I'd like a mounting plate that is wired on the bench and then set into a switch cabinet as one unit. The cabinet's opening is 680 x 410 mm. Inside, four M6 bosses stand at ±315, ±180 from its centre. The plate carries three 35 mm rails, each 600 mm long, and two wiring ducts, 25 mm wide and 600 long, all with M4 screws at ±290 from the centre. The top rail holds terminals 50 mm high and needs free space above for incoming cables. The middle rail's devices are 80 high, and the bottom rail's up to 128. A duct runs between each pair of rails. Everything on it weighs about 7 kg. The plate must conduct to earth. Four a year.

The plate has to pass the opening fully wired, so it is 660 x 390 mm, with 10 mm free on every side. Laser-cut S235, 4 mm thick, carries 7 kg on four screws and gives the M4 threads enough depth without nuts behind. Zinc plating keeps the surface conductive.

The rows follow from the device heights. From the centre, the rails lie at 140, 25 and -125 mm and the ducts at 90 and -37. That leaves 9 to 13 mm between each duct and the tallest devices beside it, enough to lead wires in. The tallest device ends 6 mm above the lower edge, and 30 mm stays free over the terminals.

All ten M4 holes lie on two vertical lines at ±290. The fixing holes are 7.5 mm for M6, so the loaded plate finds its bosses easily. Corners are rounded to 5 mm.

The part in FreeCAD (millimetres):

```python
"""Electrical plate."""

import FreeCAD as App
import Part
from FreeCAD import Vector

UP = Vector(0, 0, 1)


def grid(xs, ys, zs):
    many = lambda v: v if isinstance(v, (list, tuple, range)) else [v]
    return [(x, y, z) for x in many(xs) for y in many(ys) for z in many(zs)]


def both(half, middle=0):
    return (middle - half, middle + half)


def block(xs, ys, zs, radius=0, along=UP):
    """A box between these limits; its edges along one axis may be rounded."""
    size = [abs(b - a) for a, b in (xs, ys, zs)]
    solid = Part.makeBox(*size, Vector(min(xs), min(ys), min(zs)))
    if radius:
        edges = [e for e in solid.Edges if e.tangentAt(e.FirstParameter).cross(along).Length < 1e-6]
        solid = solid.makeFillet(radius, edges)
    return solid


def holes(points, way, diameter, depth):
    """Holes into the face that looks along way."""
    return [Part.makeCylinder(diameter / 2, depth, Vector(*p), way * -1) for p in points]


PANEL_W = 660
PANEL_H = 390
PANEL_T = 4
PANEL_SCREWS = grid(both(PANEL_W / 2 - 15), both(PANEL_H / 2 - 15), 0)
RAIL_ROWS = (140, 25, -125)
DUCT_ROWS = (90, -37)
RAIL_L = 600
RAIL_SCREWS = grid(both(RAIL_L / 2 - 10), 0, 0)

plate = block(both(PANEL_W / 2), both(PANEL_H / 2), (-PANEL_T, 0), radius=5)
plate = plate.cut(holes(PANEL_SCREWS, UP, 7.5, PANEL_T))
plate = plate.cut(holes([(x, y, 0) for x, _, _ in RAIL_SCREWS for y in RAIL_ROWS + DUCT_ROWS], UP, 4, PANEL_T))

result = plate
Part.show(result)
```
